- Fixed magnetic pole that also closes the top of a solenoid valve's gas tube.
- Datum: the tube's top rim, on its axis.
- Tube: 8.5 bore; 9.5 outside over its last 2.5. The joint must be gas-tight for good, with no filler.
- Below: a moving plunger 8 across. Its end face is 5.86 below the rim when shut and 5.56 below at full lift. At least 0.5 of gap must remain, or the valve snaps open.
- Above: an adjustable steel pole 9.8 across, face set at 5.2, wanting a 0.2 gap. Coil former bore 10.4.
- Carries the coil's flux, about 0.4 T at the plunger.
- Nitrogen at 34.5 bar below, air above: 196 N upwards.
- 3,000 a year.

The piece must conduct flux and stand in clean gas without plating, so it is 430, a magnetic stainless steel, turned from bar.

The lower pole is 8 across like the plunger and reaches 5.06 into the tube. That leaves 0.8 of gap when shut and 0.5 at full lift.

For the weld, a land 8.46 across and 0.5 high fits the 8.5 bore just under the rim. The head above it is 9.5 across, flush with the tube's outside. The tube wall there is only 0.5 thick, so a weld from outside melts through wall and land and leaves no crevice. Over a 0.5 high ring, 196 N gives 196 / (π·8.5·0.5) = 15 MPa of shear.

The head is 5 high, which gives the 0.2 gap under the adjustable pole, and it passes through the coil former with room to spare. Both ends have 0.3 chamfers.

The model, in OpenSCAD:

```openscad
// Core.

$fn = 96;

CHAMFER = 0.3;
SEAL_GAP = 0.64;
WORK_GAP = 0.8;
JET_H = 6.5;
SLIP = 0.04;
SPRING_T = 0.25;
SPRING_GAP = 3;
PRELOAD = 0.2;  // deflection of the plunger's two flat springs when shut: 1.4 N on the valve's seat
SHIM_T = 0.3;  // mean of the two shims that lie under and over the springs' outer edges
PLUNGER_D = 8;
PLUNGER_L = 14;
SLEEVE_BORE = 8.5;
SLEEVE_TOP = 31;
LIP_D = 9.5;
CORE_LAND = 0.5;
SEAT_Z = SEAL_GAP + JET_H;
SPRING_Z = SEAT_Z + SHIM_T + PRELOAD;
SPIGOT_L = SPRING_T + SPRING_GAP;
PLUNGER_Z = SPRING_Z + SPRING_T + SPIGOT_L;
CORE_PLUG = SLEEVE_TOP - PLUNGER_Z - PLUNGER_L - WORK_GAP;
CORE_HEAD = 5;

pole = PLUNGER_D / 2;
land = (SLEEVE_BORE - SLIP) / 2;
head = LIP_D / 2;

rotate_extrude()
    polygon([
        [0, -CORE_PLUG],
        [pole - CHAMFER, -CORE_PLUG],
        [pole, -CORE_PLUG + CHAMFER],
        [pole, -CORE_LAND - CHAMFER],
        [land, -CORE_LAND],
        [land, 0],
        [head, 0],
        [head, CORE_HEAD - CHAMFER],
        [head - CHAMFER, CORE_HEAD],
        [0, CORE_HEAD]
    ]);
```
